This gear takes the motor's drive to the hollow input of a robot's base reducer. Please design it for 400 a year.

Datum: the seat on the reducer's input sleeve, heights upward.
- Sleeve: flange 98 across at 0, with six M6 threads, 14 mm deep, on an 85 mm circle. Above it rises a spigot of 67.97 mm.
- Pinion: module 2, 20°, 27 teeth, on an axis 104 mm away. Its teeth run from −1 to 21 mm.
- Housing: a 172 mm bore round the gear, open toward the pinion, with its ceiling at 26 mm.

The motor peaks at 28.7 N m on the pinion. The gear turns at up to 1,035 rpm in grease, with frequent reversals, two shifts a day.

Centre distance and module leave one tooth count: 2 × 104 / 2 − 27 = 77. The blank is 158 across, 7 mm clear of the housing.

At the peak the teeth carry 28.7 / 0.027 = 1,060 N. A face 20 wide stays within the pinion's 22, so the whole of it is in mesh. Strength isn't the issue at that load. Wear from constant reversing is, so I take 42CrMo4, hob it and harden the teeth. Each tooth is 0.08 mm thin for backlash.

The bore is ground to 68 and centres the gear on the spigot. Six M6 × 25 screws hold it by friction: at 10 kN each, 60 kN × 0.12 × 42.5 mm = 306 N m, against 82 at the peak.

Their heads are sunk 7 mm. Standing on the face they would rise 6 mm and touch the ceiling.

The model, in CadQuery:

```python
"""J1 centre gear."""

import math
import cadquery as cq

LEAD_IN = 0.5  # chamfer at every mouth and shaft end
BACKLASH = 0.04  # of the module, off each tooth
J1_MODULE = 2
J1_GEAR_TEETH = 77
J1_GEAR_WIDE = 20
J1_GEAR_BORE = 68

# M6 screws
SCREW_COUNT = 6
SCREW_CIRCLE = 85
SCREW_GRIP = 13  # the thickness that they clamp
SCREW_HOLE = 6.6
SCREW_COUNTERBORE = 11


def polar(radius, angle):
    return radius * math.cos(math.radians(angle)), radius * math.sin(math.radians(angle))


def flank(module, teeth, backlash):
    """Points (radius, half angle) up an involute tooth of 20 degrees: root, start of the involute, middle, tip."""
    pitch, pressure = module * teeth / 2, math.radians(20)
    base, root, tip = pitch * math.cos(pressure), pitch - 1.25 * module, pitch + module

    def involute(r):
        return math.tan(math.acos(base / r)) - math.acos(base / r)

    def half(r):
        return math.degrees((math.pi * module / 2 - backlash) / (2 * pitch) + involute(pitch) - involute(max(r, base)))

    start = max(base, pitch - 1.05 * module)
    return [(root, half(start) + math.degrees(0.15 * module / root)), *((r, half(r)) for r in (start, (start + tip) / 2, tip))]


def toothed(rows, teeth):
    """A wheel's outline from its flank, with a tooth on +x."""
    outline = cq.Workplane("XY")
    for k in range(teeth):
        turn = 360 * k / teeth
        up, down = ([polar(r, turn + side * a) for r, a in rows] for side in (-1, 1))
        outline = outline.lineTo(*up[0]) if k else outline.moveTo(*up[0])
        outline = (
            outline.lineTo(*up[1])
            .threePointArc(up[2], up[3])
            .lineTo(*down[3])
            .threePointArc(down[2], down[1])
            .lineTo(*down[0])
        )
    return outline.close()


bore = J1_GEAR_BORE / 2
tip = J1_MODULE * (J1_GEAR_TEETH + 2) / 2
over = 1  # the turned section runs past the tooth tips

# Turned section: the bore and the chamfers at both ends
blank = (
    cq.Workplane("XZ")
    .polyline([
        (bore + LEAD_IN, 0),
        (tip - LEAD_IN, 0),
        (tip + over, LEAD_IN + over),
        (tip + over, J1_GEAR_WIDE - LEAD_IN - over),
        (tip - LEAD_IN, J1_GEAR_WIDE),
        (bore + LEAD_IN, J1_GEAR_WIDE),
        (bore, J1_GEAR_WIDE - LEAD_IN),
        (bore, LEAD_IN),
    ])
    .close()
    .revolve(360, (0, 0, 0), (0, 1, 0))
)

# Spur teeth
gear = (
    toothed(flank(J1_MODULE, J1_GEAR_TEETH, BACKLASH * J1_MODULE), J1_GEAR_TEETH)
    .extrude(J1_GEAR_WIDE)
    .intersect(blank)
)

# Clearance holes, counterbored from the top
result = (
    gear.faces(">Z")
    .workplane(origin=(0, 0, J1_GEAR_WIDE))
    .polarArray(SCREW_CIRCLE / 2, 0, 360, SCREW_COUNT)
    .cboreHole(SCREW_HOLE, SCREW_COUNTERBORE, J1_GEAR_WIDE - SCREW_GRIP)
)
```
